- The lower left cover of a tilting camera head. It protects a supply unit and its cables from rain and knocks.
- Datum: tilt axis at the head's middle; x outward, y rearward, z up.
- Head's side plate: x 100 to 110. It stands inside the cover's open side, its edge about 6 mm within the skin; it reaches up to z 61, and from y −100 to 180 up to z 75. Nothing of the cover may lie inside x 100.
- Base plate above, underside at z 75, with M5 screws at x, y: (150, −114), (196, −50), (196, 130), (150, 194). Cables pass up through it round (150, 40), 44 mm across.
- The upper hood's outline at z 75: out to x 221, from y −130 to 210, with outer corners of radius 90, to be met flush.
- Supply unit: x 110 to 165, y −40 to 90, z −155 to −65.
- Two M12 cable fittings: one in the bottom at x 158, y 15; one in the side at y 110, z −52.
- Deck equipment passes 280 mm from the tilt axis.
- 25 a year.

The shape curves two ways, and 25 a year don't repay a mould. I print it in PA12 from powder, which needs neither draft nor supports, and paint it.

It is a shell with a 4 mm wall, open toward the side plate. Its sections bulge out to x 240 and draw in again below. No point of the skin lies more than about 250 mm from the tilt axis, so it clears the deck at any tilt.

The top has a flange 12 mm thick, with holes 10 mm deep for four M5 heat-set inserts, since screws cut into nylon wouldn't last. A large opening in the flange lets the cables up. The top's two outer corners have the hood's radius of 90 and meet it flush; with a radius of 85 they would stand 2.1 mm proud.

Thick pads behind both M12 holes give the fittings a flat seat. Three slots low in the front let air in, and water out when the head looks down. The side also has a pad with two M4 inserts, and shallow grooves run over the skin.

CAD program (CadQuery, mm):

```python
"""Left cheek."""

import math
import cadquery as cq

SLOT_HALF = 100
HEAD_PLATE_T = 10
SEAM_Z = 75
HOOD_HALF = 221
HOOD_FRONT = -130
HOOD_REAR = 210
CHEEK_WALL = 4
SEAM_W, SEAM_DEPTH, TOP_SEAM_Z, RIM_SEAM_X, LATCH_X, LATCH_SCREWS = 1.6, 1, 63, 110, 227, [(40, 32), (40, 50)]
COVER_SEAM = [(-106, SEAM_Z + 1), (-106, 36), (-92, 26), (-92, 12), (120, 12), (120, SEAM_Z + 1)]  # y and z round the side cover
CHEEK_ROWS = [  # z, front, rear, outside, corner radius
    (SEAM_Z, HOOD_FRONT, HOOD_REAR, HOOD_HALF, 90), (42, -128, 208, 219, 84), (10, -130, 208, 220, 82), (-20, -141, 209, 229, 78),
    (-52, -153, 210, 237, 72), (-90, -159, 210, 240, 68), (-130, -152, 203, 239, 66), (-165, -133, 184, 235, 62),
    (-195, -100, 151, 226, 56), (-213, -62, 113, 212, 48), (-222, -22, 73, 192, 38)]
CHEEK_SCREWS = [(150, -114), (196, -50), (196, 130), (150, 194)]
LOOP_X, LOOP_TOP, LOOP_FOOT = 241, (110, -52), (158, 15)  # the outside cable leaves the cheek's side at y, z and enters its bottom at x, y


def block(x0, x1, y0, y1, z0, z1):
    return cq.Workplane("XY").box(x1 - x0, y1 - y0, z1 - z0, centered=False).translate((x0, y0, z0))


def cheek_rows(wall):
    """The cheek's sections, moved in by the wall along the normal of its side view."""
    rows = []
    for k, (z, front, rear, out, r) in enumerate(CHEEK_ROWS):
        above, below = CHEEK_ROWS[max(k - 1, 0)], CHEEK_ROWS[min(k + 1, len(CHEEK_ROWS) - 1)]
        lean = math.atan2(below[1] - above[1], above[0] - below[0]) if k else 0
        rows.append((z + wall * math.sin(lean), front + wall * math.cos(lean), rear - wall * math.cos(lean), out - wall * max(math.cos(lean), 0.7), r - wall * math.cos(lean)))
    return rows


def cheek_body(wall):
    inner = SLOT_HALF - bool(wall)
    sections = [
        cq.Workplane("XY", origin=(0, 0, z))
        .moveTo(inner, front)
        .lineTo(out - r, front)
        .tangentArcPoint((out, front + r), relative=False)
        .lineTo(out, rear - r)
        .tangentArcPoint((out - r, rear), relative=False)
        .lineTo(inner, rear)
        .close()
        .val()
        for z, front, rear, out, r in cheek_rows(wall)
    ]
    return cq.Workplane(obj=cq.Solid.makeLoft(sections))


def cheek_seams():
    """The seams of the rim band, the top band and the side cover, which are one piece with the cheek"""
    rim = block(RIM_SEAM_X, RIM_SEAM_X + SEAM_W, -200, 250, -250, SEAM_Z + 1)
    top = block(RIM_SEAM_X, 260, -200, 250, TOP_SEAM_Z, TOP_SEAM_Z + SEAM_W)
    cover = (
        cq.Workplane("YZ", origin=(170, 0, 0))
        .polyline(COVER_SEAM)
        .close()
        .extrude(90)
        .edges("|X")
        .edges(cq.selectors.NearestToPointSelector((215, *COVER_SEAM[2])))
        .fillet(2)
        .edges("|X")
        .edges("<Z or (<Y and (not >Z))")
        .fillet(2 + SEAM_W)
    )
    inside = cover.faces("<X").wires().toPending().offset2D(-SEAM_W).extrude(90, combine=False)
    return (
        rim.union(top)
        .union(cover.cut(inside))
        .cut(cheek_body(SEAM_DEPTH))
        .cut(block(-300, 300, -300, 300, SEAM_Z - 1, SEAM_Z + 10))
    )


bottom = CHEEK_ROWS[-1][0]
room = cheek_body(CHEEK_WALL).cut(block(-300, 300, -300, 300, SEAM_Z - 12, SEAM_Z + 12))
shell = cheek_body(0).cut(cheek_seams()).cut(room)

shell = shell.cut(block(60, 186, -102, 182, SEAM_Z - 14, SEAM_Z + 1).edges("|Z").fillet(46))
shell = shell.cut(block(60, SLOT_HALF + HEAD_PLATE_T + 1, -102, 182, SEAM_Z - 14, SEAM_Z + 1))
shell = (
    shell.copyWorkplane(cq.Workplane("XY", origin=(0, 0, SEAM_Z)))
    .pushPoints(CHEEK_SCREWS)
    .hole(6, 10)  # M5 heat-set inserts
)

shell = shell.union(block(LATCH_X - 10, LATCH_X, 10, 70, 22, 60).edges("|X").fillet(6))
shell = (
    shell.copyWorkplane(cq.Workplane("YZ", origin=(LATCH_X, 0, 0)))
    .pushPoints(LATCH_SCREWS)
    .hole(5, 9)  # M4 heat-set inserts
)

shell = shell.union(cq.Workplane("XY", origin=(*LOOP_FOOT, bottom + 1)).circle(12).extrude(9))
shell = shell.cut(cq.Workplane("XY", origin=(*LOOP_FOOT, bottom - 0.5)).circle(6.2).extrude(10.5))

for x in (125, 150, 175):  # vents
    shell = shell.cut(block(x - 7, x + 7, -88, -80, bottom, bottom + 30).edges("|Z").fillet(3))

shell = shell.union(cq.Workplane("YZ", origin=(LOOP_X - 11, *LOOP_TOP)).circle(12).extrude(11))
shell = shell.cut(cq.Workplane("YZ", origin=(LOOP_X - 12, *LOOP_TOP)).circle(6.2).extrude(12.5))

result = shell
```
